Please design the cover for a carriage's travel motor. It keeps hands and falling offcuts off the motor and its plugs, and fitters want to see the plugs without removing it.

Datum: motor axis and carriage top, y rearward.
- The motor stands on a plate 290 mm wide and 69 mm thick, from y −122 to 218. Its two front corners are cut off by 70 mm each way. Each side of the plate has M5 threads at y −20 and 90, 48 mm up.
- Motor and gearhead reach 118 mm from the axis and 407 mm up. The terminal box reaches 139 mm to the left.
- Two cables come in from the rear over the plate, tied down at y 112, 100 mm to the left; the bundle's top is 102 mm up.
- A fixed bed cover passes 177 mm to the right.

Expect knocks from panels and tools, indoors. 40 a year.

Seeing the plugs calls for a clear sheet, and the knocks call for one that does not shatter: polycarbonate, 4 mm. At 40 a year a mould makes no sense, so the blank is routed, as a laser chars polycarbonate, and bent hot over a form.

It is one sheet, a roof with four walls folded down. The corners stay open, so nothing has to be glued. Bends have a 4 mm inner radius.

The side walls lie on the plate's flanks and reach down to 27 mm, which covers the M5 threads; four screws hold the guard. Outside it is 298 mm wide, leaving 28 mm to the bed cover. The roof's underside at 429 mm clears the motor by 22 mm, and the left wall clears the terminal box by 6 mm.

The rear wall comes down to 88 mm, with a round-cornered notch over the cables, 40 mm wide and up to 115 mm, so they pass under it with 13 mm to spare. A wall that ended at 115 mm over its whole width would leave a slot of 46 mm above the plate, which lets a hand in to the motor. At 88 mm the slot is 19 mm, too low for a hand, and the wall stays 3 mm above the heads of the plate's M16 screws just behind it.

At the plate's cut corners, four plain walls would leave the guard open below, by a triangle of 70 mm each way. A slim hand gets in there, and the motor starts 167 mm above the walls' lower edge, within its reach. So the front wall has a triangular tab at each end of its lower edge, folded in level beside the plate and 63 mm each way inside the wall. That leaves 3 mm to the plate's cut edge and 4 mm to the side wall, too little for a finger, and the guard still goes on from above. Between the tabs the front wall ends at 36 mm, clear of their bends.

The model, in CadQuery:

```python
"""Drive guard. One sheet: a roof with four walls folded down, open at the corners."""

import cadquery as cq

CLEAR = {5: 5.5}

# Drive plate
plate_w, plate_front = 290, -122
guard_y, guard_z = (-20, 90), 48

# Guard
t, r = 4, 4
rear, top, low, rear_low = 137, 433, 27, 88
left, right, notch_top, notch_r = -120, -80, 115, 8
tab = 63

x = plate_w / 2 + t
front, edge = plate_front - t - 1, r + t
end, tip = x - edge, front + t + tab
slant = [(end + y - tip, y) for y in (front - 1, tip + 2)]  # the right tab's long edge, drawn on past both its ends
FOOTED = (True, False, False)

# The roof with the side walls
side_length = rear - front - 2 * edge
sides = (
    cq.Workplane("XY", origin=(0, front + edge, low))
    .box(2 * x, side_length, top - low, centered=FOOTED)
    .edges("|Y and >Z")
    .fillet(r + t)
)
sides_inside = (
    cq.Workplane("XY", origin=(0, front + edge, low))
    .box(2 * (x - t), side_length, top - low - t, centered=FOOTED)
    .edges("|Y and >Z")
    .fillet(r)
)

# The roof with the front and rear walls, and the front wall's folded edge
ends = (
    cq.Workplane("XY", origin=(0, front, low))
    .box(2 * end, rear - front, top - low, centered=FOOTED)
    .edges("|X")
    .fillet(r + t)
)
ends_inside = (
    cq.Workplane("XY", origin=(0, front + t, low + t))
    .box(2 * end, rear - front - 2 * t, top - low - 2 * t, centered=FOOTED)
    .edges("|X")
    .fillet(r)
)
below_rear = cq.Workplane("XY", origin=(0, tip + 1, low - 1)).box(
    2 * x, rear - tip, rear_low - low + 1, centered=FOOTED
)

part = sides.cut(sides_inside).union(ends.cut(ends_inside).cut(below_rear))

# Of the front wall's folded edge only a triangular tab stays at each end, beside the plate's cut corners
part = part.cut(
    cq.Workplane("XY", origin=(0, 0, low - 1))
    .polyline(slant + [(-u, v) for u, v in slant[::-1]])
    .close()
    .extrude(edge + 2)
)

# The notch passes the cables
part = part.cut(
    cq.Workplane("XY", origin=((left + right) / 2, rear - edge, rear_low - 1))
    .box(right - left, edge + 1, notch_top - rear_low + 1, centered=FOOTED)
    .edges("|Y and >Z")
    .fillet(notch_r)
)

part = part.cut(
    cq.Workplane("YZ", origin=(-x, 0, 0))
    .pushPoints([(y, guard_z) for y in guard_y])
    .circle(CLEAR[5] / 2)
    .extrude(2 * x)
)

result = part
```
